Lower-leg structure of a 30 kg humanoid, left side. The origin is on the knee axis; x points outward, y back, z up.

- Knee cheeks bolt to faces at x = ±27 with M5 screws at (y, z) = (-39, -54), (-39, -68) and (-24, -63). The outer cheek brings 130 N m at peak, through 8 mm sleeves set 4 mm deep.
- The thigh's barrel, 56.5 mm in radius, turns about the knee axis.
- The ankle axis is at z = -280: an 8 mm pin through a block, 22 mm wide over its bushes, that tilts on it.
- Two ankle motors, 55 mm in diameter and 56 long, lie along x. One is centred at (26, -98) with its output at x = 41, the other at (32, -159) with its output at x = -36. Each is held from behind by four M3 screws on 49 mm and an 8 mm centre pin; plugs leave toward +y.
- A shin guard takes M3 screws at (-31, -128) and (-14, -218), on faces at x = ±17.
- A calf cover takes M3 screws at (30, -118), on a face at x = -25.5, and at (36, -179), on one at x = 25.5.
- A cable tie saddle for the ankle motors' lead takes an M2.5 screw at (5.8, -95.8), on the face at x = -25.5.
- 300 a year.

One block of 7075-T6 holds the knee joint, both motors and the ankle fork, so the seats of motors and ankle are bored in one piece. It is milled and anodised.

The core is a strut 34 mm thick. Each motor slides into a 55.5 mm bore from its output side and is screwed to a back plate on the other side. The centres are 61 mm apart, which leaves about 6 mm of metal between the bores. Notches 20 mm wide in the back plates let fingers reach the plugs.

At the knee the strut widens to 54 mm. With 130 N m on three closely set sleeves, the most loaded one takes about 5.2 kN. Less the chamfers, it bears on 8 × 3.3 mm with about 200 MPa, well under the alloy's yield.

Windows lighten the strut. Beside the top one, two strips about 6 mm wide and 38 mm apart carry the same moment at under 20 MPa, before local bending.

The ankle slot is 22.1 mm wide and leaves fork arms of 6 mm.

CAD program (CadQuery, mm):

```python
"""Left shank. About the knee: a windowed strut that forks at the ankle, with a cradle and a back plate for each ankle motor."""

import math
import cadquery as cq

SHANK = 280
PITCH = {2.5: 0.45, 3: 0.5, 5: 0.8}  # ISO 261
CLEAR = {3: 3.4}  # ISO 273
SINK = {3: 5.9}  # counterbores
LEAD = 0.4
TIE_M = 2.5
TIE_DEEP = 5
TIE_EAR = 5.4
SMALL_D = 55  # housing
SMALL_LENGTH = 56
SMALL_GRIP = 2  # of a link under the mounting screws
SMALL_BACK_PCD = 49  # rear face: four mounting screws and a centre pin
SMALL_BACK_M = 3
SMALL_PIN = 8
SHANK_CORE = 17
SHANK_HALF = 27
PLATE_X = 25.5
CRANK_X = 36
UPPER_MOTOR, LOWER_MOTOR, COLLAR_R = (26, -98), (32, -159), 32
STAND_OFF = {UPPER_MOTOR: 5, LOWER_MOTOR: 0}  # the upper crank swings past the lower motor's back plate
KNEE_SCREWS = [(-39, -54), (-39, -68), (-24, -63)]
SLEEVE_D = 8
SLEEVE_L = 8
SHIN_SCREWS = [(-31, -128), (-14, -218)]
CALF_SCREW = 20
ANKLE_PIN = 8
CROSS_HALF = 10
FAR = 500


def polar(r, angle, centre=(0, 0)):
    return centre[0] + r * math.cos(math.radians(angle)), centre[1] + r * math.sin(math.radians(angle))


def bolt_circle(pcd, count, start=0, centre=(0, 0)):
    return [polar(pcd / 2, start + 360 * k / count, centre) for k in range(count)]


def belt(circles):
    """The outline that runs anticlockwise round circles (y, z, r); it passes a negative radius on the inside."""
    normals = []
    for a, b in zip(circles, circles[1:] + circles[:1]):
        normals.append(math.atan2(b[1] - a[1], b[0] - a[0]) - math.acos((a[2] - b[2]) / math.dist(a[:2], b[:2])))
    wire = cq.Workplane("YZ")
    for k, (u, v, r) in enumerate(circles):
        sweep = (normals[k] - normals[k - 1]) % math.tau - (math.tau if r < 0 else 0)
        start, middle, end = [polar(r, math.degrees(normals[k - 1] + sweep * t), (u, v)) for t in (0, 0.5, 1)]
        wire = wire.lineTo(*start) if k else wire.moveTo(*start)
        if r:
            wire = wire.threePointArc(middle, end)
    return wire.close()


def window(corners):
    return cq.Workplane("YZ").polyline(corners).close().extrude(SHANK_HALF, both=True)


def holes(places, d, a, b):
    """Cylinders along x from a to b."""
    return cq.Workplane("YZ", origin=(a, 0, 0)).pushPoints(places).circle(d / 2).extrude(b - a)


def seat(at, d, mouth, end):
    """A bore with a lead-in at its mouth."""
    way = cq.Vector(math.copysign(1, end - mouth), 0, 0)
    lead = cq.Solid.makeCone(d / 2 + LEAD, d / 2, LEAD, cq.Vector(mouth, *at), way)
    return holes([at], d, mouth, end).union(cq.Workplane(obj=lead))


def tapped(places, m, mouth, depth):
    """Blind threads; the core hole goes three pitches deeper. The sign of depth is the way in."""
    end = mouth + depth + math.copysign(3 * PITCH[m], depth)
    return holes(places, m, mouth, mouth + depth).union(holes(places, m - PITCH[m], mouth, end))


(uy, uz), (ly, lz) = UPPER_MOTOR, LOWER_MOTOR
motors = [(s, at, SMALL_LENGTH - CRANK_X - STAND_OFF[at]) for s, at in ((-1, UPPER_MOTOR), (1, LOWER_MOTOR))]
head = belt([(y, z, 7) for y, z in KNEE_SCREWS]).extrude(SHANK_HALF, both=True)
side = (
    belt([(*KNEE_SCREWS[0], 7), (254, -92, 300), (0, -SHANK, 10), (30, -204.5, -8.5), (ly + 8, -196, 0), (ly + 8, lz, 0),
          (uy + 8, uz + COLLAR_R, 0), (-8, -56, -10), (*KNEE_SCREWS[2], 7)])
    .extrude(SHANK_CORE, both=True)
    .union(
        cq.Workplane("YZ")
        .moveTo((uy + 46) / 2, (uz + lz) / 2)
        .rect(46 - uy, uz - lz - 20)
        .extrude(SHANK_CORE, both=True)
    )
)

part = (
    side.union(head)
    .cut(window([(-40, -80), (-39, -120), (-6, -120), (-9, -80)])
         .edges("|X").edges("not <Y").fillet(4.5)
         .edges("<Y").fillet(8.5))
    .cut(window([(-36, -136), (-29, -172), (-2, -172), (-2, -136)]).edges("|X").fillet(4.5))
    .cut(window([(-27, -178), (-17, -210), (14, -210), (16, -192), (2, -178)]).edges("|X").fillet(4.5))
    .cut(belt([(2, -232, 7), (4, -246, 4.5)]).extrude(SHANK_HALF, both=True))
)

# back plates; the lower one stands clear of the core, which is built up to it
plate_d = 2 * COLLAR_R - 1
for s, at, back in motors:
    if back > SHANK_CORE:
        part = part.union(holes([at], plate_d, s * SHANK_CORE, s * back).intersect(side.translate((s * SHANK_CORE, 0, 0))))
    part = part.union(holes([at], plate_d, s * back, s * PLATE_X))

# the corner between the upper plate and the web behind the motors
corner_z = uz - math.sqrt((plate_d / 2) ** 2 - (46 - uy) ** 2)
part = part.edges("|X").edges(cq.selectors.NearestToPointSelector((-16, 46, corner_z))).fillet(4.5)

for s, at, back in motors:
    screws = bolt_circle(SMALL_BACK_PCD, 4, 45, at)
    notch = (
        cq.Workplane("YZ", origin=(s * back, 0, 0))
        .moveTo(at[0] + 36, at[1])
        .rect(40, 20)
        .extrude(s * SHANK_HALF)
        .edges("|X")
        .fillet(4.5)
    )
    part = (
        part.cut(holes([at], SMALL_D + 0.5, s * back, -s * FAR))
        .cut(seat(at, SMALL_PIN, s * back, s * PLATE_X))
        .cut(holes(screws, CLEAR[SMALL_BACK_M], s * back, s * PLATE_X))
        .cut(holes(screws, SINK[SMALL_BACK_M], s * (back + SMALL_GRIP), s * PLATE_X))
        .cut(holes([(at[0] + 4, at[1] - CALF_SCREW)], 3, s * back, s * PLATE_X))
        .cut(notch)
        .cut(tapped(SHIN_SCREWS, 3, s * SHANK_CORE, -s * 7))
    )

part = part.cut(tapped(KNEE_SCREWS, 5, -SHANK_HALF, 12))
part = part.cut(tapped(KNEE_SCREWS, 5, SHANK_HALF - SLEEVE_L / 2, -13))

# The knee's torque passes from the outer cheek to the shank through three dowel sleeves.
for place in KNEE_SCREWS:
    part = part.cut(seat(place, SLEEVE_D, SHANK_HALF, SHANK_HALF - SLEEVE_L / 2))

# for the screw of the tie saddle
part = part.cut(tapped([polar(TIE_EAR, -45, (2, -92))], TIE_M, -PLATE_X, TIE_DEEP))

# ankle fork
fork = (
    cq.Workplane("XZ")
    .moveTo(0, 23 - SHANK - 30)
    .rect(2 * (CROSS_HALF + 1.05), 60)
    .extrude(FAR, both=True)
    .edges("|Y")
    .fillet(4.5)
)
part = part.cut(fork).cut(seat((0, -SHANK), ANKLE_PIN, SHANK_CORE, -FAR))

result = part
```
